The last moving part of a toy robot's gearbox carries the wheel on one end and an encoder disc on the other. Positions are along its axis from the case seam, minus toward the wheel; mm.

- Plain bearings in the case: -9.4 to -5.3 and 7.1 to 9.4. The second ends in a boss 8.4 across. Their bores will be matched to this part.
- Driving pinion: 10 teeth, module 0.6, 25°, shift +0.15, from 4.9 to 7.8, axis 12 away, ratio 3 to 1.
- Another gear runs loose on it between -1.3 and 5.2.
- Both ends reach 18.4 and fit standard sockets, 5.4 diameter with 3.7 over flats. The wheel's socket covers the last 6.9.
- The disc's socket is 3.5 long and must stay at 14.4 to 17.9.
- Wheel load 3.2 N at -28; torque 0.078 N m at stall; 200 rpm free.
- 40,000 a year.

Shaft and gear are one acetal moulding, so no joint has to pass the 0.078 N m. The gear has 30 teeth and is 2.5 mm wide, from 5.4 to 7.9. A recess in its outer face lets the bearing boss reach in to 7.1.

The flats differ in length. On the wheel's end they are 7.5 mm long, enough for the 6.9 mm socket. On the disc's end they are 4 mm, and the shoulder behind them stops the disc at 14.4.

From each shoulder the shaft grows by 0.6° toward the gear, so it leaves the mould without a parting line along the bearings. Cores of 1.85 mm run 17.5 mm in from both ends and leave a 1.8 mm web. They keep the wall near 1.8 mm between the shoulders, which limits sink marks. With their draft they open to 2.2 mm at the mouths, so under the flats the wall is only 0.7 to 0.8 mm.

The weakest spot is the gear's teeth. At stall one tooth may take 78 N mm / 9.6 mm = 8.1 N at its tip. It is 1.3 mm high, 1.2 mm thick at the root and in mesh over 2.4 mm, which gives about 18 MPa.

Next comes the wheel's shoulder: 3.2 N x 17.1 mm = 55 N mm gives about 6 MPa across the flats. The stall torque adds about 5 MPa of shear there, together about 10 MPa. Acetal yields at about 60 MPa, so both hold.

CAD program (CadQuery, mm):

```python
"""Output shaft."""

from math import acos, cos, pi, radians, sin, tan
import cadquery as cq

DRAFT = 0.6  # degrees, on moulded walls
LEAD_IN = 0.3
CASE_W = 18.8
MODULE, PRESSURE_ANGLE, BACKLASH = 0.6, radians(25), 0.06
ADDENDUM, WHEEL_ADDENDUM, TIP_CLEARANCE = 1, 1.15, 0.25  # in modules; the wheels' long teeth stay in mesh when the bores' play is taken up
LARGE_TEETH = 30
SHIFT = 0.15
STACK_PLAY = 0.2  # between the loose gear and this one
SECOND_Z = (-1.3, 1.2, 5.2)  # the loose gear: its large teeth from, to, and the end of its small teeth
OUTPUT_Z = (SECOND_Z[2] + STACK_PLAY, 7.9)
WEB_RECESS = (4.6, 6.6, 0.9)  # inner radius (not used here: the recess runs in to the shaft), outer radius, depth
SHAFT_D, SHAFT_FLATS, SHAFT_OUT = 5.4, 3.7, 9  # TT gearmotor's double-D output shaft
WHEEL_FLAT_L, DISC_FLAT_L = 7.5, 4  # the encoder disc stops on the shoulder behind its flats
SHAFT_CORE = (1.85, 17.5)  # cored from both ends
SHAFT_END = CASE_W / 2 + SHAFT_OUT
WHEEL_SHOULDER, DISC_SHOULDER = WHEEL_FLAT_L - SHAFT_END, SHAFT_END - DISC_FLAT_L


def lean(height):
    """What a drafted wall leans in over its height."""
    return height * tan(radians(DRAFT))


def polar(radius, angle):
    return radius * cos(angle), radius * sin(angle)


def flatted(diameter, flats, bottom, length):
    """A round with two flats, which face y."""
    plane = cq.Workplane("XY", origin=(0, 0, bottom))
    return plane.circle(diameter / 2).extrude(length).intersect(
        plane.rect(diameter + 1, flats).extrude(length)
    )


def core_pin(diameter, bottom, top, wide="top"):
    """A drafted round, for the shaft or for a hole in it: it has that diameter at one end and opens by the draft toward the wide one."""
    narrow_r, wide_r = diameter / 2, diameter / 2 + lean(top - bottom)
    low_r, high_r = (narrow_r, wide_r) if wide == "top" else (wide_r, narrow_r)
    return (
        cq.Workplane("XZ")
        .polyline([(0, bottom), (low_r, bottom), (high_r, top), (0, top)])
        .close()
        .revolve(360, (0, 0, 0), (0, 1, 0))
    )


def involute(angle):
    return tan(angle) - angle


def half_tooth(teeth, shift, radius):
    """Half the angle that a tooth takes up at that radius."""
    base = MODULE * teeth / 2 * cos(PRESSURE_ANGLE)
    thickness = MODULE * (pi / 2 + 2 * shift * tan(PRESSURE_ANGLE)) - BACKLASH / 2
    return thickness / (MODULE * teeth) + involute(PRESSURE_ANGLE) - involute(acos(min(base / radius, 1)))


def wheel_outline(z, teeth, shift):
    """Involute teeth with round roots at height z; a tooth lies on +x."""
    pitch = MODULE * teeth / 2
    low, tip = pitch + MODULE * (shift - ADDENDUM), pitch + MODULE * (shift + WHEEL_ADDENDUM)
    middle = (low + tip) / 2
    foot_half, middle_half, tip_half = (half_tooth(teeth, shift, r) for r in (low, middle, tip))
    step = 2 * pi / teeth
    outline = cq.Workplane("XY", origin=(0, 0, z)).moveTo(*polar(low, -foot_half))
    for k in range(teeth):
        a = k * step
        outline = (
            outline
            .threePointArc(polar(middle, a - middle_half), polar(tip, a - tip_half))
            .lineTo(*polar(tip, a + tip_half))
            .threePointArc(polar(middle, a + middle_half), polar(low, a + foot_half))
            .threePointArc(
                polar(low - MODULE * TIP_CLEARANCE, a + step / 2),
                polar(low, a + step - foot_half),
            )
        )
    return outline.close()


bottom, top = OUTPUT_Z

wheel_end = flatted(SHAFT_D, SHAFT_FLATS, WHEEL_SHOULDER, -WHEEL_FLAT_L).faces("<Z").edges().chamfer(LEAD_IN)
disc_end = flatted(SHAFT_D, SHAFT_FLATS, DISC_SHOULDER, DISC_FLAT_L).faces(">Z").edges().chamfer(LEAD_IN)

# takes the lid's bearing boss
recess = cq.Workplane("XY", origin=(0, 0, top)).circle(WEB_RECESS[1]).extrude(-WEB_RECESS[2])
gear = wheel_outline(bottom, LARGE_TEETH, -SHIFT).extrude(top - bottom).cut(recess)

core = core_pin(SHAFT_CORE[0], SHAFT_END - SHAFT_CORE[1], SHAFT_END)

result = (
    gear
    .union(core_pin(SHAFT_D, WHEEL_SHOULDER, bottom))
    .union(core_pin(SHAFT_D, bottom, DISC_SHOULDER, wide="bottom"))
    .union(wheel_end)
    .union(disc_end)
    .cut(core)
    .cut(core.mirror("XY"))
)
```
